Two upright plates carry the front wing's square sleeve inside a light aircraft's body and tie two bulkheads together; design one that serves both sides. Measured from the rear face of the front bulkhead, the second bulkhead begins at 312 mm; both are 3 mm thick and have a slot for each plate, 3.2 mm wide and 16.2 mm high, centred on the sleeve's height. The sleeve is 12 mm square, crosses at 18 mm and is pitched 3° with its front edge up, and in a 4 g gust it lifts each plate with 97 N. We need 40 a year, in a dry body where every gram counts.

The plate is a short beam loaded close to one end, so it can be light. I cut it on the laser from 3 mm plywood, which bonds well to the bulkheads and needs no tool.

It is 28 mm high. The 12.2 mm square hole for the sleeve leaves about 7.6 mm above and below. The bending there is 97 × 18 × 294/312 = 1,645 N·mm, or about 5 MPa, which is low for birch plywood. The hole itself is cut at 3°, but the 0.1 mm glue line on each side lets the sleeve turn almost 1° either way, so a jig must hold the sleeve at 3° until the glue has set. The plate's outline is the same either way up and the hole is not: upside down, it would pitch the sleeve 3° the wrong way. So the laser also engraves an arrow, 10 mm long and 0.3 mm deep, between the hole and the first slot, and it must point up. With the hole in front, the engraved face then looks to the aircraft's left on both plates.

A tab 16 mm high at each end fills the bulkhead's slot over its full 3 mm, and the shoulders above and below it set the distance between the bulkheads. Four slots of 48 × 12 mm behind the sleeve take out weight and keep 8 mm of wood along each edge.

CAD program (CadQuery, mm):

```python
"""Keel plate, drawn about the sleeve's centre: x runs aft and y up, and the front bulkhead's rear face is at x = -18."""

import cadquery as cq

BOND = 0.1  # glue line
PLY = 3
FRAME_YS = (225, 540, 750, 938)
PLATE_H = 28
TAB_W = 16
WING_Y = 246  # the sleeve's station in the aircraft
INCIDENCE = 3  # the sleeve's pitch
SPAR = 12
y0 = FRAME_YS[0] + PLY
y1 = FRAME_YS[1]
last_tab = PLY
lightening = [(74 + 60 * k, 48) for k in range(4)]
ARROW_X, ARROW_L, ARROW_DEPTH = 28, 10, 0.3  # engraved; points up, as the tilted hole is right only one way up

plate = cq.Workplane(origin=(y0 - WING_Y, 0, 0)).box(y1 - y0, PLATE_H, PLY, centered=(False, True, False))
tabs = cq.Workplane(origin=(y0 - PLY - WING_Y, 0, 0)).box(
    y1 - y0 + PLY + last_tab, TAB_W, PLY, centered=(False, True, False)
)
sleeve = (
    cq.Workplane()
    .rect(SPAR + 2 * BOND, SPAR + 2 * BOND)
    .extrude(PLY)
    .rotate((0, 0, 0), (0, 0, 1), -INCIDENCE)
)
plate = plate.union(tabs).cut(sleeve)
for y, length in lightening:
    plate = plate.cut(cq.Workplane(origin=(y, 0, 0)).slot2D(length, PLATE_H - 16).extrude(PLY))

arrow = (
    cq.Workplane(origin=(ARROW_X, 0, PLY))
    .polyline([(1, -ARROW_L / 2), (1, 0), (3, 0), (0, ARROW_L / 2), (-3, 0), (-1, 0), (-1, -ARROW_L / 2)])
    .close()
    .extrude(-ARROW_DEPTH)
)

result = plate.cut(arrow)
```
